Lying at right angles under a gearbox's sun shaft, this shaft takes drive from a spur wheel and passes it on through a bevel mesh. Its datum is the point where the two axes cross. The mating bevel gear has 21 teeth, module 1.75, 6 mm face, and the pair must give 21:12. Two bearings with 12 mm bores follow: their inner rings fill z = 21 to 51.5, with a shim of 0.3 to 0.7 mm in front that sets the mesh. The spur wheel, 9 mm wide with an 8 mm bore and a 2 mm key, sits against them and must be held endwise. A wall stands at z = 63.4. The shaft is pushed into its housing teeth first, through a 24 mm bore and then one of 22.2 mm. It carries 3 Nm at 5,600 rpm in grease, both ways. 1,500 pieces a year.

Twelve teeth are too few for a separate bored pinion on a 12 mm shaft, so pinion and shaft are one piece of 16MnCr5, turned, milled, case-hardened 0.35 mm deep, superfinished and ground. At full height the teeth would measure 24.0 mm at the heel. I trim them to 21.8 mm so that they pass the 22.2 mm bore. They are 0.07 modules thicker than standard, which favours the smaller gear, and their roots are round, as an end mill leaves them.

The 12.01 mm journal starts at z = 20.5, behind the shim's shoulder, with an undercut for the grinding wheel. It ends at 51.1, short of the inner rings, so the wheel bears on the rings and not on the shaft's step.

The wheel seat is 8.015 mm for a light press. Counting only the 6.8 mm left under the keyway, 3 Nm gives 48 MPa. A circlip groove behind the wheel leaves 0.2 mm for a thicker shim.

The part in CadQuery (millimetres):

```python
"""Bevel shaft."""

from math import acos, cos, hypot, pi, radians, sin, sqrt, tan
import cadquery as cq

EDGE = 0.4
TIGHT = 0.01
HEAD_BEARING, TAIL_BEARING = (12, 24, 16), (12, 24, 13)  # NKIB5901 locates, NA4901 floats; C2H, the upper half of C2, leaves play after both rings are pressed
BEVEL_JOURNAL = HEAD_BEARING[0] + TIGHT
SHIM = (12, 18, 0.5)
WHEEL_KEY = (2, 8, 1.2)
KEYWAY_TIGHT = 0.02  # P9
SHAFT_CLIPS = {8: (7.6, 1.5, 3.2, 1.2, 2, 0.8), 10: (9.6, 1.8, 3.3, 1.5, 2.4, 1), 15: (14.3, 2.2, 3.6, 1.7, 3.3, 1)}  # DIN 471: groove, back, lug, hole, gap, thickness
SHAFT_SLOT = 1.1
WHEEL_SLOT = 0.9
UNDERCUT = 0.5
NECK_FILLET = 0.5
PRESSURE = radians(20)
BEVEL_BACKLASH = 0.04
BEVEL_MODULE, BEVEL_FACE = 1.75, 6
BEVEL_PINION, BEVEL_GEAR = (12, 1, 0.07, 21.8, 14.2, 19.8), (21, 0.85, -0.07, 38, 9.2, 13.5)
PITCH_CONE = hypot(BEVEL_PINION[0], BEVEL_GEAR[0])
CONE = PITCH_CONE * BEVEL_MODULE / 2  # apex to heel
TOE = 1 - BEVEL_FACE / CONE
HEAD_BEARING_AT, SPACER_L = 21, 1.5  # the head bearing's inner ring is so much wider than its outer ring
SHIM_AT = HEAD_BEARING_AT - SHIM[2]
SPACER_AT = HEAD_BEARING_AT + HEAD_BEARING[2]
TAIL_BEARING_AT = SPACER_AT + SPACER_L
WHEEL_AT = TAIL_BEARING_AT + TAIL_BEARING[2]
WHEEL_BORE = 8
WHEEL_TIGHT = 0.015
WHEEL_L = 9
WHEEL_KEY_AT, BEVEL_SHAFT_END = WHEEL_AT + 4.3, WHEEL_AT + WHEEL_L + 2
WHEEL_CLIP_AT = WHEEL_AT + WHEEL_L + 0.2  # the groove stays open behind the thickest shim pack


def turned(*corners):
    """A solid about z, from the (diameter, z) corners of its outline."""
    outline = [(0, corners[0][1]), *corners, (0, corners[-1][1])]
    return cq.Workplane("XZ").polyline([(d / 2, z) for d, z in outline]).close().revolve(360, (0, 0, 0), (0, 1, 0))


def corner(part, d, z):
    """The circular edge of that diameter at that height."""
    return part.edges("%CIRCLE").filter(lambda edge: abs(2 * edge.radius() - d) + abs(edge.Center().z - z) < 1e-4)


def ring(bore, outside, width, at=0):
    return cq.Workplane("XY", origin=(0, 0, at)).circle(outside / 2).circle(bore / 2).extrude(width)


def half_tooth(teeth, module, r, thinning, pressure=PRESSURE):
    """Half the angle that an involute tooth spans at radius r."""
    pitch_r = teeth * module / 2
    roll = acos(min(1, pitch_r * cos(pressure) / r))
    return pi / 2 / teeth - thinning / 2 / pitch_r + tan(pressure) - pressure - tan(roll) + roll


def back_cone(teeth):
    """The plane square to a bevel's pitch line at the heel; x points to the tips."""
    across = teeth / PITCH_CONE
    up = sqrt(1 - across**2)
    return cq.Plane(origin=(CONE * across, 0, CONE * up), xDir=(up, 0, -across), normal=(across, 0, up))


def bevel_section(teeth, addendum, thicker, *_):
    """A bevel's tooth gap at the heel: involute flanks, and the elliptic root that an end mill leaves."""
    plane = back_cone(teeth)
    lean = plane.zDir.z
    pitch_r = teeth * BEVEL_MODULE / 2 / lean
    low, high = max(pitch_r * cos(PRESSURE), pitch_r - 0.66 * BEVEL_MODULE), pitch_r + 1.1 * addendum * BEVEL_MODULE
    flank = []
    for share in (0, 0.1, 0.25, 0.5, 0.75, 1):
        r = low + share * (high - low)
        angle = pi * lean / teeth - half_tooth(teeth / lean, BEVEL_MODULE, r, BEVEL_BACKLASH / 2 - thicker * BEVEL_MODULE)
        flank.append((r * cos(angle) - pitch_r, r * sin(angle)))
    (foot, width), (top, mouth) = flank[0], flank[-1]
    knee = width * lean - 1.25 * BEVEL_MODULE
    return (
        cq.Workplane(plane)
        .moveTo(top + BEVEL_MODULE / 2, 0)
        .lineTo(top, mouth)
        .spline(flank[-2::-1], includeCurrent=True)
        .lineTo(knee, width)
        .ellipseArc(width * lean, width, 90, 270)
        .lineTo(foot, -width)
        .spline([(h, -w) for h, w in flank[1:]], includeCurrent=True)
        .close()
        .val()
    )


def bevel_blank(teeth, addendum, _, outside, dish, back):
    """Corners of a bevel's blank, from its front recess over the toe and the trimmed tips to its back face."""
    plane = back_cone(teeth)
    tip = plane.origin + plane.xDir * (addendum * BEVEL_MODULE)
    slope = plane.xDir.x / plane.xDir.z
    return [(2 * (TOE * tip.x + slope * (dish - TOE * tip.z)), dish), (2 * TOE * tip.x, TOE * tip.z), (outside, outside / 2 * tip.z / tip.x),
            (outside, tip.z + (outside / 2 - tip.x) / slope), (2 * (tip.x + slope * (back - tip.z)), back)]


def bevel(sizes):
    section = bevel_section(*sizes)
    gap = cq.Workplane(obj=cq.Solid.makeLoft([section.scale(f) for f in (0.95 * TOE, 1.03)]))
    head = turned(*bevel_blank(*sizes))
    for i in range(sizes[0]):
        head = head.cut(gap.rotate((0, 0, 0), (0, 0, 1), 360 * i / sizes[0]))
    return head


def keyway(shaft_d, key, at):
    width, length, depth = key
    plane = cq.Plane(origin=(shaft_d / 2 - depth, 0, at), xDir=(0, 0, 1), normal=(1, 0, 0))
    return cq.Workplane(plane).slot2D(length, width - KEYWAY_TIGHT).extrude(depth)


journal, seat, step = BEVEL_JOURNAL, WHEEL_BORE + WHEEL_TIGHT, WHEEL_AT - EDGE
hub, back = bevel_blank(*BEVEL_PINION)[-1]
shaft = turned((hub, back), (hub, SHIM_AT), (journal, SHIM_AT), (journal, step - EDGE), (journal - 2 * EDGE, step),
               (seat, step), (seat, BEVEL_SHAFT_END - EDGE), (seat - 2 * EDGE, BEVEL_SHAFT_END))
shaft = corner(shaft, seat, step).fillet(NECK_FILLET)

result = (
    bevel(BEVEL_PINION)
    .union(shaft)
    .cut(ring(journal - UNDERCUT, journal, SHAFT_SLOT, SHIM_AT))
    .cut(ring(SHAFT_CLIPS[WHEEL_BORE][0], seat, WHEEL_SLOT, WHEEL_CLIP_AT))
    .cut(keyway(seat, WHEEL_KEY, WHEEL_KEY_AT))
)
```
